The forward section of a survey boat's starboard float is welded up from lengths of flexible skin. This one closes the side that faces the other float.

Distances run forward from the float's middle, angles down from its top.

- Inflated shape: radius 125 mm from 120 to 410 mm. Then a rising cone: radius 108 mm with its centre 16 mm up at 530, 83 and 36 at 640, 61 and 51 at 720, 40 and 62 at 785. It ends at 803 mm on a round plug, at 28 mm outside radius.
- Top and bottom skins end at 42° and 138°, and are welded over this one: 25 mm wide on the cylinder, 9 mm at the tip.
- At 120 mm it butts against the aft section, over a glued inner strip.
- Pressure up to 0.3 bar; sun, rubble and salt water.
- No fittings on this side.
- 50 a year.

At 0.3 bar the skin pulls with 0.03 × 125 = 3.75 N/mm round the float. PVC-coated polyester of 1,100 dtex, 1 mm thick, holds 60 N/mm, so the margin is left for scuffs and ageing. It also welds with hot air.

The panel spans the 96° between the seams, 209 mm round the cylinder, plus a lap at each edge. A 25 mm weld carries 0.15 MPa in shear. The lap narrows to 9 mm at the tip, where radius and tension are smaller and there is less girth to spare. The edges are bevelled over 2 mm on the cylinder and 3.5 mm at the tip, so that the next layer does not bridge a step.

On the cylinder the laps step inward and leave the outside smooth. Toward the tip they come outward, because the plug needs a round seat.

It is cut flat with a knife and laid over a horn for welding. There is no hole in it.

The model, in build123d:

```python
"""Starboard fore inner panel."""

import math
from collections import namedtuple
from functools import cache
from build123d import *

UP = (Align.CENTER, Align.CENTER, Align.MIN)
SIDES = {"starboard": -1, "port": 1}
FLOAT_R = 125
SKIN = 1
BARREL_END = 410
CONE_ROWS = [(0, FLOAT_R, 0), (25, 124, 1), (60, 119.5, 5), (120, 108, 16), (230, 83, 36), (310, 61, 51), (375, 40, 62)]
CONE_END, SHOULDER_R, TIP_RISE = CONE_ROWS[-1]
CONE_STEPS = 20
SHOULDER = 18
TIP_R = 28
SEAM_ANGLE = 42  # angles count from the float's top toward port, where the other float lies
LAP, TIP_LAP, SKIVE = 25, 9, 2  # a lap's width on the barrel and at the tip, and the bevel of the cloth's edge on the barrel
SEAM_X = 120
VALVE_ANGLE = 60
VALVE_HOLE = 38


def sin(angle):
    return math.sin(math.radians(angle))


def cos(angle):
    return math.cos(math.radians(angle))


def on_ring(row, angle, out):
    """A point of the section at that row, so far outside the skin."""
    _, radius, rise = row
    return ((radius + out) * sin(angle), rise + (radius + out) * cos(angle))


def lap_lines(row):
    """The upper port lap, from the seam that shows toward the top, as (angle, out): its outside, its weld and its inside.
    It lies inside the barrel, and comes out toward the tips, where the plugs need a round seat."""
    radius = row[1]
    width = TIP_LAP + (LAP - TIP_LAP) * (radius - TIP_R) / (FLOAT_R - TIP_R)
    lift = SKIN * min((FLOAT_R - radius) / (FLOAT_R - SHOULDER_R), 1)
    end = SKIVE + width
    edge = end + SKIVE + 1.5 * lift
    outside = ((SKIVE + SKIN, lift), (end, lift), (edge, 0))
    weld = ((0, 0), (SKIVE, lift - SKIN), (end, lift - SKIN), (edge, -SKIN))
    inside = ((0, -SKIN), (SKIVE, lift - 2 * SKIN), (end, lift - 2 * SKIN), (edge, -SKIN))
    return [[(SEAM_ANGLE - math.degrees(run / radius), out) for run, out in line] for line in (outside, weld, inside)]


def cloth_section(row, corners):
    """The face through corners (angle, out), with arcs between those at one depth."""
    with BuildSketch() as section:
        with BuildLine():
            for (a, u), (b, v) in zip(corners, corners[1:] + corners[:1]):
                start, end = on_ring(row, a, u), on_ring(row, b, v)
                if u == v and math.dist(start, end) > 2 * SKIVE:
                    ThreePointArc(start, on_ring(row, (a + b) / 2, u), end)
                elif math.dist(start, end) > 1e-6:
                    Line(start, end)
        make_face()
    return Plane.YZ.offset(row[0]) * section.sketch


def both_laps(line, middle):
    """A lap's line, and its mirror image about that angle."""
    return [*line, *((2 * middle - angle, out) for angle, out in line[::-1])]


def side_faces(row):
    _, weld, inside = lap_lines(row)
    return both_laps(weld[::-1], 90), both_laps(inside[::-1], 90)


@cache
def float_rows(end, seam=SEAM_X):
    """From the seam to the stern (end -1) or the bow (end 1): x, radius, rise."""
    line = Edge.make_spline([Vector(row) for row in CONE_ROWS], [Vector(1, 0, 0), (Vector(CONE_ROWS[-1]) - Vector(CONE_ROWS[-2])).normalized()])
    cone = [CONE_ROWS[0], *(tuple(line.position_at(k / CONE_STEPS)) for k in range(1, CONE_STEPS)), CONE_ROWS[-1], (CONE_END + SHOULDER, TIP_R, TIP_RISE)]
    return [(seam, FLOAT_R, 0), *((end * (BARREL_END + x), radius, end * rise) for x, radius, rise in cone)]


def float_loft(rows, section):
    """Through section(row) at each of the rows: barrel, cone, shoulder."""
    sections, barrel = [section(row) for row in rows], rows[1][0] - rows[0][0]
    with BuildPart() as body:
        extrude(sections[0], amount=abs(barrel), dir=(barrel, 0, 0))
        loft(sections[1:-1])
        loft(sections[-2:])
    return body.part


Panel = namedtuple("Panel", "faces end seam facing valves", defaults=(SEAM_X, 0, ()))
BOW = 1


def inner_panel(side, end):
    return Panel(side_faces, end, facing=-SIDES[side])


cut = inner_panel("starboard", BOW)

def section(row):
    outer, inner = cut.faces(row)
    return cloth_section(row, outer + inner[::-1])

with BuildPart() as cloth:
    add(float_loft(float_rows(cut.end, cut.seam), section))
    for x in cut.valves:
        with Locations(Pos(x, 0, 0) * Rot(-VALVE_ANGLE, 0, 0)):
            Cylinder(VALVE_HOLE / 2, 2 * FLOAT_R, align=UP, mode=Mode.SUBTRACT)
    if cut.facing < 0:
        mirror(about=Plane.XZ, mode=Mode.REPLACE)

result = cloth.part
```
